- Turns a drive through 90° inside a robot's wrist, at 1:1, while another shaft passes through its middle.
- Datum: the point where both gear axes cross.
- Mating gear: 22 straight teeth, module 2.5, 20° pressure angle. The pair should have 0.15 mm of backlash.
- Own shaft: a 25.012 mm seat from 22 to 42 mm, with a 5×5×14 key centred at 32 mm.
- At 42 mm the inner ring of a 6005 bearing begins; the gear may touch nothing else of it.
- Duty: 30 N m peak at 2,300 rpm in one place, lower torque at 4,600 rpm in the other. Lubricated, reversing.
- 1,600 a year.

Straight teeth push the gear away from the crossing point in both directions of turning. The thrust therefore always goes into the bearing behind it. The price is noise at 4,600 rpm.

The teeth are 10.9 mm wide, 28% of the cone's length. At their middle, 30 N m / 0.0237 m = 1.27 kN, or about 150 MPa at the root. Case-hardened 16MnCr5 has ample reserve and resists wear on the flanks.

The 24.98 mm bore is pressed on with 0.03 mm of interference, and the key carries the torque. The hub is 40 mm across, which leaves 5.2 mm of steel over the keyway. The keyway runs on under the teeth, where a tooth gap lies right over it: at the front 3.9 mm is left, about the height of a tooth there, and enough at this stress. The hub's last millimetre steps down to 32 mm so that it meets only the bearing's inner ring. The front is dished.

The blank is turned, then the teeth are milled, each gear giving half the backlash. After hardening, the flanks are barrel-finished and the bore is ground.

The part in build123d (millimetres):

```python
"""Hollow mitre gear."""

import math
from collections import namedtuple
from build123d import *

LEAD = 0.5
PITCH = {3: 0.5, 4: 0.7, 5: 0.8, 6: 1, 8: 1.25, 10: 1.5, 12: 1.75, 16: 2, 20: 2.5, 24: 3, 36: 3}
KEY_W = 5
KEY_SUNK = 3
KEY_SLOT = 2.3
BACKLASH = 0.12
MITRE_M, MITRE_TEETH, MITRE_FRONT, MITRE_BACK, MITRE_BACKLASH = 2.5, 22, 22, 42, 0.15  # the backlash of a pair
Z = Vector(0, 0, 1)


def sin(angle):
    return math.sin(math.radians(angle))


def cos(angle):
    return math.cos(math.radians(angle))


def tan(angle):
    return math.tan(math.radians(angle))


def polar(radius, angle):
    return radius * cos(angle), radius * sin(angle)


def up(height):
    return Pos(0, 0, height)


def pair(place, gap):
    return [place * Pos(i * gap / 2, 0) for i in (-1, 1)]


def rod(place, d, z0, z1):
    return Solid.make_cylinder(d / 2, z1 - z0, Plane(place * up(z0)))


def block(place, w, h, z0, z1):
    return Solid.make_box(w, h, z1 - z0, Plane(place * Pos(-w / 2, -h / 2, z0)))


def outline(points, radius=0):
    """A face through these corners, rounded."""
    if sum(a[0] * b[1] - a[1] * b[0] for a, b in zip(points, [*points[1:], points[0]])) < 0:
        points = points[::-1]
    face = Face(Wire.make_polygon(points))
    return face.fillet_2d(radius, face.vertices()) if radius else face


def oblong(w, h, radius=0):
    return outline([(-w / 2, -h / 2), (w / 2, -h / 2), (w / 2, h / 2), (-w / 2, h / 2)], radius)


Round = namedtuple("Round", "outside inside", defaults=((),))  # two lines of (diameter, z), with z rising


def stepped(start, *steps, bore=False, lead=LEAD):
    """The line of a shaft or bore from start through steps (diameter, end z), its free corners chamfered."""
    way, points = -1 if bore else 1, []
    for k, (d, end) in enumerate(steps):
        before, after = (way * (d - steps[j][0]) > 2 * lead if 0 <= j < len(steps) else True for j in (k - 1, k + 1))
        points += [(d - 2 * lead * way, start), (d, start + lead)] if before else [(d, start)]
        points += [(d, end - lead), (d - 2 * lead * way, end)] if after else [(d, end)]
        start = end
    return points


def bored(start, *steps):
    return stepped(start, *steps, bore=True)


def half_section(shape):
    inside = shape.inside or [(0, shape.outside[0][1]), (0, shape.outside[-1][1])]
    return Plane.XZ * outline([(d / 2, z) for d, z in [*shape.outside, *inside[::-1]]])


Seat = namedtuple("Seat", "name at d high inner fit spigot lead", defaults=(0, False, False, True))  # a round cut that stands on its floor
Flat = namedtuple("Flat", "name at w h high")  # a face-milled field
Keyseat = namedtuple("Keyseat", "name at long")  # on the shaft's skin
Groove = namedtuple("Groove", "name at path wide deep")  # for a seal: path is its middle line, on the face
FLAT_R, DRILL_POINT = 25, 140


def band(path, wide):
    """The strip along a closed line."""
    return Face(path.offset_2d(wide / 2), [path.offset_2d(-wide / 2)])


def cutters(feature):
    """The solids that a feature takes away."""
    def spun(points):
        return Solid.revolve(half_section(Round(points)) if points[0][0] else Plane.XZ * outline([(d / 2, z) for d, z in points] + [(0, points[-1][1])]), 360, Axis.Z)

    if isinstance(feature, Flat):
        return [feature.at * Solid.extrude(oblong(feature.w, feature.h, FLAT_R), Z * feature.high)]
    if isinstance(feature, Groove):
        return [feature.at * up(1) * Solid.extrude(band(feature.path, feature.wide), Z * (-feature.deep - 1))]
    if isinstance(feature, Keyseat):
        ends = [rod(place, KEY_W, -KEY_SUNK, 1) for place in pair(feature.at, feature.long - KEY_W)]
        return [block(feature.at, feature.long - KEY_W, KEY_W, -KEY_SUNK, 1).fuse(*ends)]
    if isinstance(feature, Seat):
        d, top = feature.d, feature.high
        if feature.spigot:
            inside = [(feature.inner, 0), (feature.inner, top)]
            return [feature.at * Solid.revolve(half_section(Round([(d, 0), (d, top)], inside)), 360, Axis.Z)]
        mouth = [(d, top - LEAD), (d + 4 * LEAD, top + LEAD)] if feature.fit and feature.lead else [(d, top)]
        return [feature.at * spun([(d, 0), *mouth])]
    drill = feature.d - PITCH[feature.d] if feature.thread else feature.d
    line = [(0, -feature.depth - (drill <= 25) * drill / 2 / tan(DRILL_POINT / 2)), (drill, -feature.depth)]
    if feature.thread:
        line += [(drill, -feature.thread), (feature.d, -feature.thread)]
    hole = spun([*line, (feature.d, 1)])
    return [place * hole for place in feature.places]


def machine(features):
    """Cuts the features into the part that is being built."""
    add([solid for feature in features for solid in cutters(feature)], mode=Mode.SUBTRACT, clean=False)


def keyway(bore, z0, z1, width=KEY_W, depth=KEY_SLOT):
    return block(Pos((bore / 2 + depth) / 2, 0), bore / 2 + depth, width, z0, z1)


def flank(module, teeth, tip, backlash, pressure, shift):
    """An involute flank from root to tip: (radius, degrees from the middle of the gap)."""
    pitch = module * teeth / 2
    base, root = pitch * cos(pressure), pitch + (shift - 1.25) * module

    def unrolled(radius):
        angle = math.acos(min(1, base / radius))
        return math.tan(angle) - angle

    start = max(base, root)
    radii = [root] * (root < base) + [start + (tip - start) * t for t in (0, 0.4, 1)]
    return [(r, math.degrees((math.pi * module / 2 + backlash - 2 * shift * module * tan(pressure)) / 2 / pitch + unrolled(r) - unrolled(pitch))) for r in radii]


def tooth_gap(module, teeth, backlash=BACKLASH, pressure=20, shift=0):
    """The gap between two teeth, lying on the x axis."""
    side = flank(module, teeth, module * (teeth / 2 + shift + 1.15), backlash, pressure, shift)
    left, right = ([polar(r, way * a) for r, a in side] for way in (1, -1))
    edges = [Edge.make_line(right[0], left[0]), Edge.make_line(left[-1], right[-1])]
    for points in (left, right):
        edges.append(Edge.make_three_point_arc(*points[-3:]))
        if len(points) > 3:
            edges.append(Edge.make_line(*points[:2]))
    return Face(Wire(edges))


def turned(shape, features=(), keyed=0):
    with BuildPart() as piece:
        revolve(Rot(0, 0, 180) * half_section(shape), Axis.Z)
        if keyed:
            add(keyway(keyed, shape.outside[0][1], shape.outside[-1][1]), mode=Mode.SUBTRACT)
        if features:
            machine(features)
    return piece.part


TUBE_D = 25
TUBE_HUB = TUBE_D - 0.02
MITRE_R = MITRE_M * MITRE_TEETH / 2
MITRE_TIP = (MITRE_R + MITRE_M * cos(45), MITRE_R - MITRE_M * sin(45))
MITRE_TOE = 0.72


def mitre_blank(bore):
    (r, z), toe = MITRE_TIP, MITRE_TIP[1] * MITRE_TOE
    return Round([(2 * r * MITRE_TOE, toe), (2 * r, z), (2 * r - 12, z + 6), (40, z + 6), (40, MITRE_BACK - 1), (bore + 7, MITRE_BACK - 1), (bore + 7, MITRE_BACK)],
                 [(2 * r * MITRE_TOE - 1, toe), (34, MITRE_FRONT), *bored(MITRE_FRONT, (bore, MITRE_BACK))[:-2], (bore, MITRE_BACK)])


def mitre_gap():
    teeth = MITRE_TEETH / cos(45)
    back = Plane((0, 0, 2 * MITRE_R), x_dir=(1, 0, -1), z_dir=(1, 0, 1))
    return back * tooth_gap(MITRE_M, teeth, MITRE_BACKLASH / 2)


bore = TUBE_HUB

gap = mitre_gap().outer_wire()
space = Solid.make_loft([gap.scale(k, about=(0, 0, 0)) for k in (0.6, 1.1)], True)
with BuildPart() as gear:
    add(turned(mitre_blank(bore), keyed=bore))
    with PolarLocations(0, MITRE_TEETH):
        add(space, mode=Mode.SUBTRACT)

result = gear.part
```
